- What it does: carries the two rear wheels of a hand-steered lifting machine, one on each side of an upright steering spindle.
- Datum: spindle axis; the axle crosses it level.
- Spindle foot: solid steel, 50 mm round, drilled to suit the axle.
- Each wheel hub runs on two 6205 ball bearings (25 x 52 x 15). They lie from 45 to 60 mm and from 140 to 155 mm out. Their inner rings must be held endways from both sides.
- Tyre centre: 115 mm out.
- Load: 4 kN on the pair; all of it on one wheel at a kerb.
- The axle doesn't turn. Mud and water.
- Quantity: 150 a year.

All the load can land on one tyre, 70 mm outside the inner bearing's shoulder. That makes 4 kN × 70 mm = 280 N·m on a 25 mm section, or 280,000 / 1,534 = 183 MPa. S355 carries that without heat treatment, and it welds well to the spindle.

I turn the axle from bar, 310 mm long. The middle 90 mm is 30 mm thick and passes through the spindle. Its ends form the shoulders at 45 mm against which the inner bearings sit. From there to each end the axle is 25 mm for both bearings, so the hub slides straight on.

Each end has an M10 thread, 22 mm deep, for a screw and a large washer that keep the outer bearing on. The end faces lie at 155 mm, flush with the bearing. A 1 mm chamfer leads the bearings on.

The model, in build123d:

```python
"""Rear axle, drawn upright: its length runs along z, and the spindle's axis crosses it at the origin."""

from math import radians, sin, tan
from build123d import *

REAR_TRACK = 115
REAR_HUB = (-70, 40)
AXLE_D = 25
PITCH = {3: 0.5, 4: 0.7, 5: 0.8, 6: 1, 8: 1.25, 10: 1.5, 12: 1.75, 16: 2}
Z = (0, 0, 1)
NZ = (0, 0, -1)


def trail(points, closed):
    """Lines through corners (x, y) or (x, y, radius), with an arc at each radius."""
    corners, n, marks = [Vector(*p[:2]) for p in points], len(points), []
    for k, (p, here) in enumerate(zip(points, corners)):
        if len(p) < 3 or not p[2]:
            marks.append([here])
            continue
        a, b = (corners[k - 1] - here).normalized(), (corners[(k + 1) % n] - here).normalized()
        half = radians(a.get_angle(b)) / 2
        marks.append([here + a * (p[2] / tan(half)), here + (a + b).normalized() * (p[2] / sin(half) - p[2]), here + b * (p[2] / tan(half))])
    edges = []
    for k, mark in enumerate(marks):
        if len(mark) == 3:
            edges.append(Edge.make_three_point_arc(*mark))
        if (closed or k < n - 1) and (marks[(k + 1) % n][0] - mark[-1]).length > 1e-6:
            edges.append(Edge.make_line(mark[-1], marks[(k + 1) % n][0]))
    return Wire(edges)


def outline(*points, on=Plane.XY):
    return on * Face(trail(points, True))


def half_section(*points):
    """Corners (radius, z), to revolve about z."""
    return outline(*points, on=Plane.XZ)


def aim(point, direction, across=None):
    return Location(Plane(point, x_dir=across, z_dir=direction))


def tapped(d, depth, along, *mouths):
    """Blind threads: the tap drill goes three pitches deeper and leaves its point."""
    core, floor = round(d - PITCH[d] + 0.01, 1) / 2, depth + 3 * PITCH[d]
    for p in mouths:
        place = aim(p, along)
        revolve(place * half_section((0, 0), (d / 2, 0), (d / 2, depth), (core, depth), (core, floor), (0, floor + 0.6 * core)), Axis(p, along), mode=Mode.SUBTRACT)


big, r, shoulder, end = (AXLE_D + 5) / 2, AXLE_D / 2, REAR_TRACK + REAR_HUB[0], REAR_TRACK + REAR_HUB[1]
half = [(big, shoulder), (r, shoulder), (r, end - 1), (r - 1, end), (0, end)]
with BuildPart() as axle:
    revolve(half_section(*half, *((a, -z) for a, z in half[::-1])), Axis.Z)
    tapped(10, 22, NZ, (0, 0, end))
    tapped(10, 22, Z, (0, 0, -end))

result = axle.part
```
